Each of a box door's two hinges needs a door-side half. 6,000 a year.

Datum: the pin's axis, upright, door shut.
- Pin 3 mm in diameter, 38 mm between its heads.
- The box-side knuckle fills the middle 17 mm of the pin's length, with an outside radius of 3.1 mm.
- The door's skirt is 1.5 mm sheet. Its inner face lies 1.6 mm inward of the axis (toward the box) and runs from 4.5 mm in front of the axis forward.
- The box wall is 4.5 mm inward of the axis.
- A sponge gasket begins 13 mm in front of the axis.
- The door weighs about 2 kg and turns 187 degrees.
- The door is earthed through this hinge, and is powder coated after welding.

Between skirt and box wall there are 2.9 mm, so the leaf is one layer of 1.5 mm S355 welded inside the skirt, with 1.4 mm left to the wall.

It runs 13 mm forward from the pin and stops at the gasket. That gives 8.5 mm of overlap on the skirt, and the full 38 mm of width makes up for the short lap.

Two curls of 10.2 mm straddle the middle knuckle with 0.3 mm play on each side. Two knuckles hold the pin at both ends, so it is not bent as a cantilever. The notch between them is 4 mm deep, 0.9 mm more than the neighbour's radius, so the hinge turns freely.

The curls have an inside radius of 1.6 mm and are masked, to keep metal contact with the pin. Blanking and curling in a press suits so small a strip part.

The part in build123d (millimetres):

```python
"""Door leaf. The pin's axis lies along y at x = 0, z = 3.1; -x is forward and z points away from the box."""

from build123d import *

DEPTH = 122
SHEET = 1.5
HINGE_DEPTH = 107
HINGE_L = 38
KNUCKLE_L = 17
KNUCKLE_R = 1.6
CURL = 260
CURL_END = 1.6
GASKET_T = 6
SQUEEZE = 2
DOOR = DEPTH + GASKET_T - SQUEEZE  # depth of the shut door's inner face
CUT = Mode.SUBTRACT


def outline(points, r=0):
    """A polygon with rounded corners, run counterclockwise."""
    points = [Vector(p) for p in points]
    if sum(a.cross(b).Z for a, b in zip(points, points[1:] + points[:1])) < 0:
        points.reverse()
    face = Face(Wire.make_polygon(points))
    return face.fillet_2d(r, face.vertices()) if r else face


def rect(x0, x1, y0, y1, r=0):
    return outline([(x0, y0), (x1, y0), (x1, y1), (x0, y1)], r)


def pad(face, z0, z1, draft=0, mode=Mode.ADD):
    """Extrudes a face from z0 to z1, narrowing by the draft."""
    face = face.moved(Pos(0, 0, z0))
    return extrude(face if z1 > z0 else -face, abs(z1 - z0), taper=draft, mode=mode)


def flange(start, end, t, *run):
    """Carries a sheet on from an edge (the sheet lies to its left) by lengths and (angle, inside radius) bends."""
    start, end = Vector(start), Vector(end)
    plane = Plane((start + end) / 2 + (0, 0, t / 2), end - start, (end - start).cross(Vector(0, 0, 1)))
    for step in run:
        section = Face.make_rect((end - start).length, t, plane)
        if isinstance(step, tuple):
            angle, side = abs(step[0]), 1 if step[0] > 0 else -1
            axis = Axis(plane.origin + plane.y_dir * side * (step[1] + t / 2), plane.x_dir * -side)
            revolve(section, axis, angle)
            spin = Axis((0, 0, 0), axis.direction)
            plane = Plane(axis.position + (plane.origin - axis.position).rotate(spin, angle), plane.x_dir, plane.z_dir.rotate(spin, angle))
        else:
            extrude(section, step, plane.z_dir)
            plane = plane.offset(step)


def forked_leaf(length):
    """A leaf with two knuckles that straddle the box leaf's."""
    gap = KNUCKLE_L / 2 + 0.3
    pad(rect(-length, 0, -HINGE_L / 2, HINGE_L / 2), 0, SHEET)
    pad(rect(-4, 0, -gap, gap), 0, SHEET, mode=CUT)
    for y0, y1 in (-HINGE_L / 2, -gap), (gap, HINGE_L / 2):
        flange((0, y0), (0, y1), SHEET, (CURL, KNUCKLE_R), CURL_END)


with BuildPart() as p:
    forked_leaf(DOOR - GASKET_T - HINGE_DEPTH)

result = p.part
```
